The electrical bay in a bench grinder's iron base is open below, and must be closed against abrasive dust by something that comes off for service. Seen from above, it lies in a recess 6 mm deep and 241 mm wide, which measures 109 mm from front to back over the left 113 mm and 141 mm over the rest, with outer corners of 10 mm radius; from the recess's front left corner, M4 threads stand at (12, 12), (12, 98), (124, 130), (230, 130) and (230, 12) mm. Four rubber cable grommets, slid into notches in the bay's rear and right walls, rest on its margin, nothing may reach below the recess because the base stands flat on the bench, and 500 are needed a year.

This cover carries only the grommets and its own 0.35 kg, so thin sheet is enough. It is a flat laser-cut piece of 1.5 mm galvanised steel, and the zinc saves painting.

The recess limits the thickness. An M4 pan head on a serrated washer takes 3.1 + 0.8 = 3.9 mm, which leaves 6 - 1.5 - 3.9 = 0.6 mm above the bench. With 2.5 mm sheet the heads would stand 0.4 mm below the base.

The outline follows the recess with a gap of 0.5 mm all round: 240 x 140 mm, stepped to 108 mm on the left. The step's inner corner has a 1 mm radius and still clears the corner of the recess. The sheet reaches under the near side of each grommet, so none can slide down out of its notch. Five 4.5 mm holes let the cover settle over the M4 threads.

CAD program (CadQuery, mm):

```python
"""Bottom cover. Lies in a rebate and closes the electrical bay from below.

Origin: middle of the base's front edge, at the sheet's underside, z upward; the recess's front left corner is at (-213, 7)."""

import cadquery as cq

CLEAR = {3: 3.4, 4: 4.5, 5: 5.5, 6: 6.6, 8: 9, 10: 11, 12: 13, 16: 17}
RIBS_X = (30, 168)
BAY_Y, BAY_STEP_X = (118, 150), -102
COVER_FIELDS = [((x, RIBS_X[0] - 2), (7, y - 2)) for x, y in zip((-213, BAY_STEP_X + 2), BAY_Y)]
COVER_R = 10
COVER_T = 1.5
COVER_HOLES = [(-201, 19), (-201, BAY_Y[0] - 13), (BAY_STEP_X + 13, BAY_Y[1] - 13), (RIBS_X[0] - 13, BAY_Y[1] - 13), (RIBS_X[0] - 13, 19)]


def block(xs, ys, height, radius):
    """A plate standing on z = 0, with rounded corners."""
    return (
        cq.Workplane("XY", origin=(xs[0], ys[0], 0))
        .box(xs[1] - xs[0], ys[1] - ys[0], height, centered=False)
        .edges("|Z")
        .fillet(radius)
    )


cover = cq.Workplane("XY")
for field in COVER_FIELDS:
    xs, ys = [(low + 0.5, high - 0.5) for low, high in field]
    cover = cover.union(block(xs, ys, COVER_T, COVER_R))

# The hollow corner where the two fields meet
step = (COVER_FIELDS[1][0][0] + 0.5, COVER_FIELDS[0][1][1] - 0.5, COVER_T / 2)
cover = cover.edges("|Z").edges(cq.selectors.NearestToPointSelector(step)).fillet(1)

cover = (
    cover.faces(">Z")
    .workplane(origin=(0, 0, COVER_T))
    .pushPoints(COVER_HOLES)
    .hole(CLEAR[4])
)

result = cover
```
